Three uprights in a tube rack let the user set two loose plates at different heights by hand. Heights count from the top of the floor plate, where an M5 screw comes up 15.3 mm into each upright. The loose plates are 6 mm thick with 10.5 mm holes, and rest on snap-on C-clips that are 2 mm thick, 16 mm outside and 7.6 mm in the bore, with a 6.7 mm mouth. Plate undersides must be settable every 10 mm from 24 to 94 mm. Outlets hang at 137 mm. Two of the uprights serve as handles for the 12 N rack. Everything is wetted by solvents, dichloromethane included. The yearly need is 1,500.

Clips need grooves, and the plates need a smooth guide. I turn the upright from 10 mm PTFE rod, which resists the solvents and slides in the 10.5 mm holes at its stock diameter.

Eight grooves at 10 mm pitch start at 22 mm; a 2 mm clip in the first puts a plate at 24 mm. Each groove is 2.2 mm wide and 7.5 mm at the root, so a clip fits with 0.2 mm of height to spare and its 6.7 mm mouth must snap over.

The M5 thread is 17 mm deep and its drilled hole ends near 20.3 mm, below the first groove, so no groove weakens the threaded part.

A plate on the top clip reaches 100 mm. The post is 102 mm long, so it still guides that plate, and a 1 mm chamfer leads the plates on.

The model, in CadQuery:

```python
"""Post."""

import cadquery as cq

M5 = (5, 0.8)
M5_DRILL = 4.2
DRILL_BEYOND = 2
POINT = 0.3
EDGE = 0.5
POST_THREAD = 17
POST_D = 10
POST_L = 102
GROOVE_D, GROOVE_W, GROOVE_PITCH, GROOVES, GROOVE_FIRST = 7.5, 2.2, 10, 8, 22
GROOVE_ZS = [GROOVE_FIRST + i * GROOVE_PITCH for i in range(GROOVES)]


def revolved(profile, arc=360):
    """A body of revolution about z from a list of (radius, z)."""
    return cq.Workplane("XZ").polyline(profile).close().revolve(arc, (0, 0, 0), (0, 1, 0))


def tapped(thread, drill, depth, beyond=DRILL_BEYOND, point=POINT):
    """The room of a blind thread and its drilled hole, along +z."""
    r, hole = thread[0] / 2, depth + beyond
    return revolved([(0, 0), (r, 0), (r, depth), (drill / 2, depth), (drill / 2, hole), (0, hole + point * drill)])


def rod(d, length, thread_depth):
    """A post, tapped M5 at z = 0."""
    return (
        cq.Workplane("XY")
        .circle(d / 2)
        .extrude(length)
        .faces(">Z")
        .edges()
        .chamfer(2 * EDGE)
        .cut(tapped(M5, M5_DRILL, thread_depth))
    )


post = rod(POST_D, POST_L, POST_THREAD)
groove = cq.Workplane("XY").circle(POST_D).circle(GROOVE_D / 2).extrude(GROOVE_W)
for z in GROOVE_ZS:
    post = post.cut(groove.translate((0, 0, z)))

result = post
```
